An outdoor porcelain fuse hangs from this bracket arm. The fuse is gripped by a steel band, 24 mm wide, with an outer radius of 37 mm. The arm joins one half of that band permanently.

Measure from the fuse's upright axis. The arm hangs under a flat steel pad by two vertical M12 bolts at 89 mm and 125 mm, in line with the arm. Leave some adjustment along that line, and room for M12 heads and washers below. The pad's underside is level with the band's top edge.

The fuse weighs 5.4 kg. A line worker's stick adds 150 N downward at a point 30 mm beyond the axis, on the side away from the pad. The steelwork stands in rain for decades and earths the band. Yearly need: 20,000.

At the inner bolt the load makes 150 × 119 + 53 × 89, or about 22.6 N m. A flat strip would need to be thick, so I bend 3 mm steel into a channel, open below. It is 40 mm wide and 24 mm deep, as deep as the band. Beside the slot its section modulus is about 740 mm³, which gives roughly 30 MPa.

The two slots are 14 mm wide and 20 mm long, so M12 bolts can shift along the arm. Between the bends the web has 28 mm of flat, enough for a 24 mm washer.

The inner end is coped to the band's 37 mm radius for welding. The bends are cut back there, which leaves corner gaps of 3 mm at most, too narrow for zinc to drain through. So the weld runs across them and closes them, and the zinc drains through the channel's open underside. Arm and band half are galvanised after welding. The lower outer corners are rounded to 5 mm.

The model, in OpenSCAD:

```openscad
// Arm. A channel, open below, whose inner end is coped to the saddle; z = 0 is its top.

$fn = 96;
eps = 0.01;

WAIST_D = 68;
BAND_W = 24;
BAND_T = 3;
ARM_END = 145;
ARM_W = 40;
ARM_T = 3;
ARM_BEND_R = 3;
ARM_CORNER = 5;
// for M12 crossarm bolts
SLOT_X = 107;
SLOT_PITCH = 36;
SLOT_L = 20;
SLOT_W = 14;
SADDLE_R = WAIST_D / 2 + BAND_T;
WEB_HALF = ARM_W / 2 - ARM_T - ARM_BEND_R;
WEB_START = sqrt(pow(SADDLE_R, 2) - pow(WEB_HALF, 2));
FLANGE_START = sqrt(pow(SADDLE_R, 2) - pow(ARM_W / 2 - ARM_T, 2));

bend_h = ARM_T + ARM_BEND_R;

// The area under a bent strip: two upper corners of radius r, straight sides down to y = -depth.
module bent(r, depth) {
    hull() {
        for (side = [-1, 1])
            translate([side * WEB_HALF, -bend_h])
                circle(r);
        translate([-WEB_HALF - r, -depth])
            square([2 * (WEB_HALF + r), depth - bend_h]);
    }
}

module channel() {
    translate([FLANGE_START, 0, 0])
        rotate([90, 0, 90])
            linear_extrude(ARM_END - FLANGE_START)
                difference() {
                    bent(bend_h, BAND_W);
                    bent(ARM_BEND_R, BAND_W + eps);
                }
}

// Rounds the lower outer corners of both flanges.
module corner_cut() {
    translate([ARM_END - ARM_CORNER, 0, ARM_CORNER - BAND_W])
        rotate([90, 0, 0])
            linear_extrude(ARM_W + 2, center = true)
                difference() {
                    translate([0, -ARM_CORNER - eps])
                        square(ARM_CORNER + eps);
                    circle(ARM_CORNER);
                }
}

module slot(length, width) {
    hull()
        for (side = [-1, 1])
            translate([side * (length - width) / 2, 0])
                circle(d = width);
}

difference() {
    channel();
    corner_cut();
    translate([0, 0, -bend_h])
        linear_extrude(bend_h + eps) {
            circle(SADDLE_R, $fn = 192);
            square([2 * WEB_START, 2 * ARM_W], center = true);
            for (side = [-1, 1])
                translate([SLOT_X + side * SLOT_PITCH / 2, 0])
                    slot(SLOT_L, SLOT_W);
        }
}
```
